This screw locks the platter of a rotary table. A lever turns it, and it pushes a sliding shoe against the platter's drum. We want close to 5 kN on the shoe from 150 N of hand force, applied 103 mm from the screw's axis.

From the platter's axis outward, in the locked position:
- 100.5 mm: a shim 12 mm across, lying on the shoe in a 14 mm bore.
- 103 to 127.5 mm: M16 thread in the iron housing.
- 150 mm: the lever's axis, square to the screw. Its M10 end comes to within 1 mm of the screw's axis, and its thread stops 13 mm from it.
- 119 to 155 mm: an 8 mm pin parallel to the screw, 20 mm from its axis, on which the released lever rests.

Release takes 50° of turn. The outer end stands in coolant and chips. Annual need: 600.

The hand puts in 150 × 0.103 = 15.5 N m. With M16 that gives about 15.5 / (0.2 × 0.016) = 4,850 N. The 2 mm pitch backs the screw off 0.28 mm in 50°, enough to free the shoe.

C45 is ample. The 12 mm nose, which enters the shoe's bore, carries 4,850 / 113 = 43 N/mm². The weakest place in torsion is the 13 mm thread relief below the head: 15,500 × 16 / (π × 13³) = 36 N/mm².

About 20 mm of thread engages the iron, more than its diameter. The head is 26 mm across, so it passes the rest pin with 3 mm to spare and its surface lies where the lever's thread ends. The M10 cross hole is threaded 14 mm deep and stays blind, leaving 7.5 mm of steel behind the drill.

The screw is turned, cross-drilled and blackened. The head starts 10.5 mm off the housing, so it never bottoms before the shoe bites.

The model, in CadQuery:

```python
"""Clamp screw."""

import cadquery as cq

EDGE = 0.5
PITCH = {4: 0.7, 5: 0.8, 6: 1, 8: 1.25, 10: 1.5, 12: 1.75, 16: 2}  # ISO coarse threads
CORE = {4: 3.3, 5: 4.2, 6: 5, 8: 6.8, 10: 8.5, 12: 10.2, 16: 14}
PLUNGER_END = 100
CLAMP_THREAD, HUB_D, HUB_START, HUB_END, LEVER_AT = 16, 26, 138, 161, 150
SHIM_T = 0.5
LEVER_THREAD = 12
LEVER_ROOT_D = 10


def tapped(body, plane, d, depth):
    """A blind ISO thread, drilled three pitches deeper."""
    body = body.copyWorkplane(plane).circle(d / 2).cutBlind(-depth)
    return body.copyWorkplane(plane).circle(CORE[d] / 2).cutBlind(-(depth + 3 * PITCH[d]))


START = PLUNGER_END + SHIM_T
CLAMP_SCREW = [
    (0, START),
    (12 / 2 - EDGE, START),
    (12 / 2, START + EDGE),
    (12 / 2, PLUNGER_END + 7),
    (CLAMP_THREAD / 2 - 1.3, PLUNGER_END + 7),
    (CLAMP_THREAD / 2, PLUNGER_END + 7 + 1.3),
    # thread relief under the hub
    (CLAMP_THREAD / 2, HUB_START - 4),
    ((CLAMP_THREAD - 3) / 2, HUB_START - 4),
    ((CLAMP_THREAD - 3) / 2, HUB_START),
    (HUB_D / 2 - 1.5, HUB_START),
    (HUB_D / 2, HUB_START + 1.5),
    (HUB_D / 2, HUB_END - 1.5),
    (HUB_D / 2 - 1.5, HUB_END),
    (0, HUB_END),
]
LEVER_HOLE = cq.Workplane("YZ", origin=(HUB_D / 2, 0, LEVER_AT))

screw = cq.Workplane("XZ").polyline(CLAMP_SCREW).close().revolve(360, (0, 0), (0, 1))
screw = tapped(screw, LEVER_HOLE, LEVER_ROOT_D, LEVER_THREAD + 2)

result = screw
```
